This part holds a robot's shoulder shaft under a beam. Datum: the shaft's axis at the block's inner face, with x up, y across and z outward along the shaft.

- Beam: underside at x = 36, 6 mm thick. Clearance holes for M5 at (y, z) = (-13, 10) and (13, 28). Locating holes for 3 mm dowels at (13, 10) and (-13, 28).
- Bearings: two of 20 x 32 x 7 mm with a spacer, 35 mm long together, fitted from the inner face.
- The shaft is 23.5 mm thick beyond z = 35.
- A flat retainer closes the inner face, with 4.5 mm holes at x = ±17, y = ±16.
- A drive plate is clamped to the same face by M5 screws at x = -38 and -50, y = ±11.
- Two 5 mm stop pins stand in this face at x = ±24, y = 0.
- Loads: 870 N on the outer bearing, 820 N the other way on the inner one, and 8.5 N m against a stop pin.
- 40 a year.

Both bearings must share one axis, so one bore of 32 H7 takes them. It is cut from the inner face in a single clamping, 35 mm deep. A 3 mm lip with a 28 mm hole stops the outer ring and clears the 23.5 mm shaft. I mill the block from 6061-T6: it needs a true bore and threads on two faces, and 40 a year pay for no casting pattern.

The outline is 44 mm wide and reaches from x = 36 down to -57, so one flat face carries the bearings, the retainer, the stop pins and the drive plate. The width leaves 6 mm beside the bore and 4 mm outside the retainer's M4 threads.

The top has two M5 threads, 12 mm deep, and two 2.98 mm holes that grip the dowels. Screws and dowels lie on opposite diagonals, which spreads both pairs. The stop pins press into 4.98 mm holes, 9 mm deep. The lower corners are rounded by 5 mm.

CAD program (CadQuery, mm):

```python
"""Bearing block. An H7 seat for two 6804 bearings, bolted and dowelled under the beam; the drive plate is clamped to its foot."""

import cadquery as cq

BEAM_Z = 856
STACK = 35
LIP = 3
BEARINGS = {"6804": (20, 32, 7), "6805": (25, 37, 7), "6802": (15, 24, 5), "608": (8, 22, 7), "MR126": (6, 12, 4)}
BLOCK_HALF = 22
BLOCK_LOW = 57
CLAMP_XS = (-38, -50)
CLAMP_Y = 11
CLAMP_SCREWS = tuple((x, s * CLAMP_Y) for x in CLAMP_XS for s in (-1, 1))
STOP_SEAT = 4.98
PITCH_STOP_R = 24
BLOCK_SCREWS = tuple((x, y) for x in (-17, 17) for y in (-16, 16))
BLOCK_BOLTS, BLOCK_DOWELS, DOWEL_SEAT = ((-13, 10), (13, 28)), ((13, 10), (-13, 28)), 2.98
SHOULDER_Z = 820

BLOCK_HIGH = BEAM_Z - SHOULDER_Z
PITCH_STOPS = [(s * PITCH_STOP_R, 0) for s in (-1, 1)]

seat = BEARINGS["6804"][1]
base = cq.Workplane("XY")
shoulder = cq.Workplane("YZ", origin=(BLOCK_HIGH, 0, 0))

housing = (
    cq.Workplane("XY")
    .center((BLOCK_HIGH - BLOCK_LOW) / 2, 0)
    .rect(BLOCK_HIGH + BLOCK_LOW, 2 * BLOCK_HALF)
    .extrude(STACK + LIP)
    .edges("|Z and <X")
    .fillet(5)
)

# The bearing seat, its lip and the chamfer at its mouth
housing = (
    housing.copyWorkplane(base)
    .circle(seat / 2)
    .cutBlind(STACK)
    .copyWorkplane(base)
    .circle((seat - 4) / 2)
    .cutBlind(STACK + LIP)
    .faces("<Z")
    .edges("%CIRCLE")
    .edges(cq.selectors.RadiusNthSelector(-1))
    .chamfer(0.5)
)

# Screws and pitch stops, from below
housing = (
    housing.copyWorkplane(base)
    .pushPoints(BLOCK_SCREWS)
    .circle(4 / 2)
    .cutBlind(9)
    .copyWorkplane(base)
    .pushPoints(CLAMP_SCREWS)
    .circle(5 / 2)
    .cutBlind(12)
    .copyWorkplane(base)
    .pushPoints(PITCH_STOPS)
    .circle(STOP_SEAT / 2)
    .cutBlind(9)
)

# Bolts and dowels, from the face under the beam
housing = (
    housing.copyWorkplane(shoulder)
    .pushPoints(BLOCK_BOLTS)
    .circle(5 / 2)
    .cutBlind(-12)
    .copyWorkplane(shoulder)
    .pushPoints(BLOCK_DOWELS)
    .circle(DOWEL_SEAT / 2)
    .cutBlind(-8.5)
)

result = housing
```
